In a small air ejector, a jet shoots across a chamber and drags air out of a suction cup. This part catches the jet and leads it out.

Datum: the face of the ejector's body where the part goes in.

- Body: a plain 4.0 mm bore along the jet's axis.
- Jet: 0.7 mm, fed at 4.5 bar, its tip 8 mm inside the face.
- Suction port: 4.2 mm wide, meeting the bore from below, centred 8.5 mm inside the face. It must stay largely open.
- Outside, a silencer with an M5 female thread 7.5 mm deep screws onto the part.
- No air may leak past the part in the bore.
- Aim for -80 kPa at the cup. 80 a year.

The mixed stream needs a funnel, a straight throat and a slow widening, all on one axis. Brass C360 drills cleanly at these sizes, so the part is turned from both ends.

The plain end is 3.97 mm thick and 7 mm long. It stops 1 mm short of the jet and covers only 0.6 mm of the suction port. Epoxy in the thin gap holds and seals it. The step up to the 5 mm end sets the depth against the body's face, and that end carries 6 mm of M5 thread for the silencer.

A 90° cone, 2.2 mm across, gathers the stream into a 1.2 mm throat, about three times the jet's area. The outlet then opens to 2.2 mm over 8 mm, a taper of 7°. Five drills in steps make it, which avoids a special reamer. The vacuum it reaches is to be tested.

The part in build123d (millimetres):

```python
"""Diffuser. Entry cone, mixing throat and a slow flare. Epoxy holds and seals it in the ejector; its M5 end carries the silencer."""

from build123d import *

LEAD_IN = 0.3
THROAT_D = 1.2
DIFFUSER_D = 4
DIFFUSER_IN = 7
DIFFUSER_OUT = 6
INLET_D = 2.2
OUTLET_D = 2.2
FLARE_L = 8
FLARE_STEPS = 5
X, Y, Z = Vector(1, 0, 0), Vector(0, 1, 0), Vector(0, 0, 1)
UNDER = (Align.CENTER, Align.CENTER, Align.MAX)
CUT = Mode.SUBTRACT


def at(origin, z=Z, x=None):
    """A place whose z axis points along z."""
    return Location(Plane(origin, x_dir=x or (Y if abs(z.X) > 0.9 else X), z_dir=z))


def turned(outline, mode=Mode.ADD):
    """Revolves (radius, z) points about Z."""
    with BuildSketch(Plane.XZ) as half:
        Polygon(*outline, align=None)
    revolve(half.sketch, Axis.Z, mode=mode)


def drill(spots, out, d, depth, point=False):
    """Holes in a face that looks along out; point adds the 118 degree tip."""
    with Locations(*[at(spot, out) for spot in spots]):
        Cylinder(d / 2, depth, align=UNDER, mode=CUT)
        if point:
            with Locations((0, 0, -depth)):
                Cone(0, d / 2, 0.3 * d, align=UNDER, mode=CUT)


def sink(spots, out, d):
    """A 90 degree countersink or lead-in, d across at the face."""
    with Locations(*[at(spot, out) for spot in spots]):
        Cone(0, d / 2, d / 2, align=UNDER, mode=CUT)


r = (DIFFUSER_D - 0.03) / 2
with BuildPart() as diffuser:
    turned([(0, -DIFFUSER_IN), (r - LEAD_IN, -DIFFUSER_IN), (r, 1 - DIFFUSER_IN), (r, 0), (2.5, 0), (2.5, DIFFUSER_OUT - 0.5), (2, DIFFUSER_OUT), (0, DIFFUSER_OUT)])
    drill([(0, 0, DIFFUSER_OUT)], Z, THROAT_D, DIFFUSER_IN + DIFFUSER_OUT)
    sink([(0, 0, -DIFFUSER_IN)], -Z, INLET_D)
    for k in range(FLARE_STEPS):  # a taper of 7 degrees, drilled in steps
        drill([(0, 0, DIFFUSER_OUT)], Z, OUTLET_D - (OUTLET_D - THROAT_D) * k / FLARE_STEPS, FLARE_L * (k + 1) / FLARE_STEPS, point=True)

result = diffuser.part
```
